Inside a drone's canopy, an electronics deck stands on four posts above two battery packs. The packs slide out lengthwise between the posts.

Datum: the battery tray's upper face.
- Tray: 2 mm thick, with a 4.5 mm hole for each post. Under each hole is a 10 mm spacer with an M4 thread; a screw from below already fills its lowest 4 mm.
- Deck: 2 mm thick, underside at 75 mm, held by an M4 × 8 screw from above.
- The packs' sides pass 9.5 mm from the post's axis.
- Load: about 0.3 kg of deck and electronics on four posts, at 18 g in a hard landing, so 13 N each.
- It must be tightened with a common tool and sit in damp air.
- 1,200 a year.

13 N is next to nothing, so handling shapes this post. I start from 6061-T6 hexagon bar, 8 mm across flats, which a spanner grips anywhere along its length. Only the ends are turned, so there is little to machine on 1,200 a year.

Between its faces it is 75 mm long. Across its corners it measures 9.2 mm, so it stays about 4.9 mm clear of the packs however it ends up turned.

The lower end is an M4 stud, 7 mm long. It passes the 2 mm tray and goes 5 mm into the spacer, 1 mm short of the screw that comes from below. So the post also clamps the tray, and no separate nut is needed. A 1.5 mm relief at the stud's root lets the shoulder seat flat.

The upper end has an M4 thread 9 mm deep; the deck's screw uses 6 of that.

The model, in build123d:

```python
"""Deck post."""

from build123d import *

LEAD_IN = 0.5
RELIEF_W = 1.5
PITCH = {3: 0.5, 4: 0.7, 5: 0.8}  # ISO metric coarse
POST_AF = 8
POST_L = 75
POST_STUD = 7
POST_TAP = 9
DOWN = (Align.CENTER, Align.CENTER, Align.MAX)


def blind_hole(d, depth):
    Cylinder(d / 2, depth, align=DOWN, mode=Mode.SUBTRACT)


def tapped_hole(d, depth):
    blind_hole(d, depth)
    blind_hole(d - PITCH[d], depth + 3 * PITCH[d])


def threaded_end(d, length):
    """A male thread below z = 0, with its relief under the shoulder."""
    with BuildPart(mode=Mode.PRIVATE) as end:
        Cylinder(d / 2 - 0.7 * PITCH[d], RELIEF_W, align=DOWN)
        with Locations((0, 0, -RELIEF_W)):
            Cylinder(d / 2, length - RELIEF_W, align=DOWN)
        chamfer(end.edges().group_by(Axis.Z)[0], LEAD_IN)
    return end.part


def hexagon(across_flats):
    with BuildSketch() as outline:
        RegularPolygon(across_flats / 2, 6, major_radius=False)
    return outline.sketch


with BuildPart() as post:
    extrude(hexagon(POST_AF), POST_L)
    add(threaded_end(4, POST_STUD))
    with Locations((0, 0, POST_L)):
        tapped_hole(4, POST_TAP)

result = post.part
```
